- Turning base of a robot arm: it joins the upright first axis to the level shoulder axis. 20 a year, outdoors, red.
- Datum: the first axis at the underside; x right, y forward, z up.
- Below: a reducer with a 159 mm flange, twelve M6 on 144 mm, and a 130 mm pilot reaching 18 mm up.
- Shoulder axis: along x at z = 158.
- Left: an equal reducer, its flange 20 mm thick, seated at x = −12, pilot inward.
- Right: a motor on x = 40, pilot 95 mm, four M8 on 115 mm. Its shaft drives that reducer, so both seats must align within 0.02 mm.
- Both reducers run in grease, which needs a way in at the shoulder and ways out at both.
- A cable clip takes an M6 screw at y = 91, z = 118, facing forward.
- Load: 350 N m about the shoulder axis, 1,000 N m at peak.
- Room: the upper arm turns left of x = −59, and over the foot it stays above z = 74. From 88 mm off the shoulder axis its neck reaches x = −42.

Two reducers at right angles, with grease rooms between them, make a hollow shape that suits casting. At 20 a year that means sand, in A356-T6, with two cores. The outside has about 2° of draft, and most of its hollows are filleted. The barrel's ends, at x = −32 and x = 35, and the foot's underside are flat along the draw, so they are cast with up to 4 mm more metal for draft, which the model still lacks and which is milled off with the seats. The nipple's pad and the clip's boss have 3 mm fillets at their roots, where a sharp hollow could tear as the metal shrinks.

The part is a foot 226 mm across, a barrel 176 mm across, and a hollow neck between. Around z = 66 the neck is about 64 x 190 mm with walls of 7 to 9 mm. At 1,000 N m its stress stays below 10 MPa, so the walls serve stiffness and pouring.

The left reducer's flange sinks 20 mm into the barrel, with a rim of 6 to 8 mm round it. Its 130 mm seat and the motor's 95 mm seat are bored in one clamping, which is how they meet 0.02 mm. The foot's seat has 0.1 mm of play, since no motor depends on it here.

A cast pad gives the grease nipple a square face. Tapped outlets let old grease leave each room, and a small boss carries the cable clip.

The model, in CadQuery:

```python
"""Turret."""

import math
import cadquery as cq

FOOT_Z, SHOULDER_Z = 562, 720            # underside of the turret, and J2, above the floor
PITCH = {3: 0.5, 4: 0.7, 5: 0.8, 6: 1, 8: 1.25, 10: 1.5, 16: 2, 20: 1.5, 32: 1.5}     # M20 and M32: cable glands
WIDE_SLIP = 0.1
LEAD_IN = 0.5                            # chamfer of a seat
EDGE_BREAK = 0.5
CYCLOID_42 = dict(d=159, flange=20, pilot=130, pilot_len=18, case_pcd=144, case_n=12)
SERVO_100 = dict(pilot=95, pcd=115)
FLAT = cq.Plane.named("XY")
ALONG_Y = cq.Plane.named("ZX")
X, Y, Z = cq.Vector(1, 0, 0), cq.Vector(0, 1, 0), cq.Vector(0, 0, 1)


def outline(points, on=FLAT, z=0):
    """A closed wire through corners (x, y), at height z of a plane; a third number rounds that corner."""
    corners = []
    for before, here, after in zip(points[-1:] + points[:-1], points, points[1:] + points[:1]):
        p = cq.Vector(*here[:2])
        if len(here) == 2:
            corners.append([p])
            continue
        r = here[2]
        u, v = ((cq.Vector(*q[:2]) - p).normalized() for q in (before, after))
        half = u.getAngle(v) / 2
        corners.append([p + u * (r / math.tan(half)), p + (u + v).normalized() * (r / math.sin(half) - r), p + v * (r / math.tan(half))])
    wire = cq.Workplane(on).workplane(offset=z).moveTo(corners[0][-1].x, corners[0][-1].y)
    for corner in corners[1:] + corners[:1]:
        wire = wire.lineTo(corner[0].x, corner[0].y)
        if len(corner) == 3:
            wire = wire.threePointArc(corner[1], corner[2])
    return wire.close()


def turned(points, angle):
    c, s = math.cos(math.radians(angle)), math.sin(math.radians(angle))
    return [(x * c - y * s, x * s + y * c) for x, y in points]


def circle_of(pcd, count, start=0):
    return [turned([(pcd / 2, 0)], start + k * 360 / count)[0] for k in range(count)]


def spin(profile, on=FLAT):
    """Revolves a profile of (r, z) about the plane's normal."""
    return outline(profile, cq.Plane(on.origin, on.xDir, on.yDir * -1)).revolve(360, (0, 0, 0), (0, 1, 0))


def pad(points, z0, z1, on=FLAT):
    return outline(points, on, z0).extrude(z1 - z0)


def rod(d, z0, z1, on=FLAT):
    return cq.Workplane(on).workplane(offset=z0).circle(d / 2).extrude(z1 - z0)


def bore(d, mouth, floor, on=FLAT):
    """A machined seat with its lead-in."""
    way = math.copysign(LEAD_IN, floor - mouth)
    return spin([(0, mouth), (d / 2 + LEAD_IN, mouth), (d / 2, mouth + way), (d / 2, floor), (0, floor)], on)


def oval(z, x0, x1, half, full):
    """A casting's section: x0 to x1 along the parting, half to each side of it, with draft; full 2 is an ellipse, 5 nearly square."""
    mid, wide, lean = (x0 + x1) / 2, (x1 - x0) / 2, 0.035
    section = cq.Workplane(FLAT).workplane(offset=z)
    for side in (1, -1):
        points = []
        for k in range(17):
            c, s = math.cos(k * math.pi / 16), math.sin(k * math.pi / 16)
            r = (abs(c) ** full + abs(s) ** full) ** (-1 / full)
            points.append((mid + side * (wide - lean * half * r * s) * r * c, side * half * r * s))
        section = section.spline(points, tangents=[(-side * lean, side), (-side * lean, -side)])
    return section.close().val()


def flow(rows):
    """Lofts through rows of (station, x0, x1, half, full)."""
    return cq.Workplane(obj=cq.Solid.makeLoft([oval(*row) for row in rows]))


def blend(body, radius):
    """Fillets every hollow edge of a casting."""
    solid = body.solids().val()
    faces = [(face, face.Edges()) for face in solid.Faces()]

    def hollow(edge):
        middle = edge.positionAt(0.5)
        normals = [face.normalAt(middle) for face, edges in faces if any(edge.isSame(e) for e in edges)]
        if edge.Length() <= 1 or normals[0].getAngle(normals[-1]) <= math.radians(12):
            return False
        return solid.isInside(middle + (normals[0] - normals[-1]).normalized() * 0.3)

    return body.edges().filter(hollow).fillet(radius)


def seats(on, z, points, way=1):
    """The mouths of holes at height z of a plane, each looking out of the metal."""
    return [cq.Plane(on.toWorldCoords((x, y, z)), on.xDir, on.zDir * way) for x, y in points]


def round_about(on, z, r, count, start=0):
    """The mouths of radial holes."""
    return [cq.Plane(on.toWorldCoords((x, y, z)), on.zDir, on.xDir * x + on.yDir * y) for x, y in circle_of(2 * r, count, start)]


def zero_mark(on, z, r, angle):
    """A drilled dot. Those of two links meet with the upper arm upright and the forearm level, and tell the motor's turn when the encoders are set"""
    return round_about(on, z, r + 0.5, 1, angle), "drill", 3, 1.5


def drill(body, mouths, kind, d, depth):
    r, deep = d / 2, depth
    side = [(r, 0), (r, -depth)]
    if kind == "tap":
        core = r - PITCH[d] / 2
        deep += 3 * PITCH[d]
        side += [(core, -depth), (core, -deep)]
        deep += core * math.tan(math.radians(20))
    tool = spin([(0, 0), *side, (0, -deep)]).solids().val()
    return body.cut(cq.Workplane(obj=cq.Compound.makeCompound([tool.moved(cq.Location(mouth)) for mouth in mouths])))


def case_ring(gear):
    return circle_of(gear["case_pcd"], gear["case_n"], 180 / gear["case_n"])


def motor_ring(servo):
    return circle_of(servo["pcd"], 4, 45)


J2_HEIGHT, FOOT_R, FOOT_HEIGHT, TURRET_R = SHOULDER_Z - FOOT_Z, 113, 28, 88
TURRET_LEFT, TURRET_RIGHT, CYCLOID_SEAT = -32, 40, CYCLOID_42["pilot"] + WIDE_SLIP
TURRET_AXIS = cq.Plane((0, 0, J2_HEIGHT), Y, X)
TURRET_GEAR = cq.Plane((0, 0, 0), X, Z * -1)
J2_GEAR = cq.Plane((TURRET_LEFT + CYCLOID_42["flange"], 0, J2_HEIGHT), Y, X * -1)
J2_MOTOR = cq.Plane((TURRET_RIGHT, 0, J2_HEIGHT), Y, X * -1)
TURRET_WEB = [(14, -100, 100, 109, 2.1), (27, -68, 68, 106, 2.6), (40, -45, 47, 102, 3.2), (58, -31, 35, 97, 4), (85, -29, 31, 92, 4.5), (120, -28, 31, 88, 4.5), (150, -27, 30, 85, 4.5)]
TURRET_WEB_ROOM = [(14, -40, 40, 46, 3), (30, -36, 37, 84, 3.3), (46, -29, 30, 91, 3.8), (66, -23, 25, 88, 4), (90, -21, 23, 83, 4), (110, -20, 23, 80, 4)]
NIPPLE_ANGLE, NIPPLE_R, TURRET_FACE = 60, 93, TURRET_RIGHT - 5     # the nipple's pad, and the barrel's face round the motor's seat
J2_NIPPLE = round_about(TURRET_AXIS, 4, NIPPLE_R, 1, NIPPLE_ANGLE)
MOTOR_SEAT = [(0, -54), (52, -52, 12), (52, 52, 12), (0, 54), (-52, 52, 12), (-52, -52, 12)]
J1_OUTLET, J2_OUTLET = seats(ALONG_Y, 92.5, [(85, 0)]), seats(TURRET_AXIS, TURRET_FACE, [(0, -64)])     # old grease and air come out here
TURRET_CLIP = cq.Plane((0, 91, 118), X, Y)     # on a boss
TURRET_HOLES = (
    (seats(TURRET_GEAR, 0, case_ring(CYCLOID_42)), "tap", 6, 13),
    (seats(J2_GEAR, 0, case_ring(CYCLOID_42)), "tap", 6, 13),
    (seats(J2_MOTOR, 0, motor_ring(SERVO_100), -1), "nut", 8, 13),
    (J2_OUTLET, "nut", 6, 9),
    (J1_OUTLET, "nut", 6, 10),
    (J2_NIPPLE, "nut", 8, NIPPLE_R + 1 - CYCLOID_42["pilot"] / 2),
    ([TURRET_CLIP], "tap", 6, 12),
    zero_mark(FLAT, 6, FOOT_R, 90))


def nipple_pad():
    """It stands on a core just inside the barrel's skin. Its root is rounded while it is still tall, and its faces are cut after that."""
    core = rod(2 * TURRET_R - 0.1, -30, 34, TURRET_AXIS)
    tower = pad([(-15, -20, 6), (23, -20, 6), (19, 68, 6), (-11, 68, 6)], J2_HEIGHT + 40, J2_HEIGHT + TURRET_R + 12)
    faces = pad([(8, 40), (75, 40), *turned([(NIPPLE_R, -33), (NIPPLE_R, 12.2)], NIPPLE_ANGLE), (8, TURRET_R - 0.5)], -18, 26, TURRET_AXIS)
    return blend(core.union(tower), 3).intersect(faces)


def turret_skin():
    foot = spin([(0, 0), (FOOT_R - EDGE_BREAK, 0), (FOOT_R, EDGE_BREAK), (FOOT_R, 21, 12), (64, FOOT_HEIGHT), (0, FOOT_HEIGHT + 3)])
    barrel = spin([(0, TURRET_LEFT), (TURRET_R - 2, TURRET_LEFT), (TURRET_R, TURRET_LEFT + 12, 30), (TURRET_R, TURRET_FACE, 8), (0, TURRET_FACE)], TURRET_AXIS)
    skin = blend(foot.union(barrel).union(flow(TURRET_WEB)), 8)
    motor_seat = pad(MOTOR_SEAT, TURRET_FACE - 2, TURRET_RIGHT, TURRET_AXIS).faces(">X").edges().chamfer(EDGE_BREAK)
    boss = spin([(0, -12), (14, -12), (8, 12), (0, 12)], TURRET_CLIP)     # the clip's boss, tall until its root is rounded

    def at_root(edge):
        middle = edge.positionAt(0.5)
        return middle.y < TURRET_CLIP.origin.y and (middle - TURRET_CLIP.origin).Length < 15

    skin = skin.union(motor_seat).union(boss).edges().filter(at_root).fillet(3)
    return skin.cut(rod(32, 0, 14, TURRET_CLIP)).union(nipple_pad())


def turret_rooms():
    """The grease room of J1 in the foot, and that of J2 in the barrel."""
    return (
        flow(TURRET_WEB_ROOM)
        .cut(rod(2 * TURRET_R - 6, -60, 60, TURRET_AXIS))
        .union(spin([(0, 0), (62.5, 0), (62.5, 16.5), (0, 17.5)]))
        .union(spin([(0, TURRET_LEFT), (77, TURRET_LEFT), (77, -15, 2), (62.5, -14), (62.5, 9), (79, 10, 4), (79, 26.5, 4), (45, 27.5), (45, TURRET_RIGHT), (0, TURRET_RIGHT)], TURRET_AXIS))
    )


def make_turret():
    turret = (
        turret_skin()
        .cut(turret_rooms())
        .cut(bore(CYCLOID_SEAT, 0, CYCLOID_42["pilot_len"] + 1))
        .cut(rod(CYCLOID_42["d"] + 1, 0, CYCLOID_42["flange"], J2_GEAR))
        .cut(bore(CYCLOID_42["pilot"], 0, -24, J2_GEAR))     # H7: it centres the reducer on its motor
        .cut(bore(SERVO_100["pilot"], 0, 16, J2_MOTOR))
    )
    for holes in TURRET_HOLES:
        turret = drill(turret, *holes)
    return turret


result = make_turret()
```
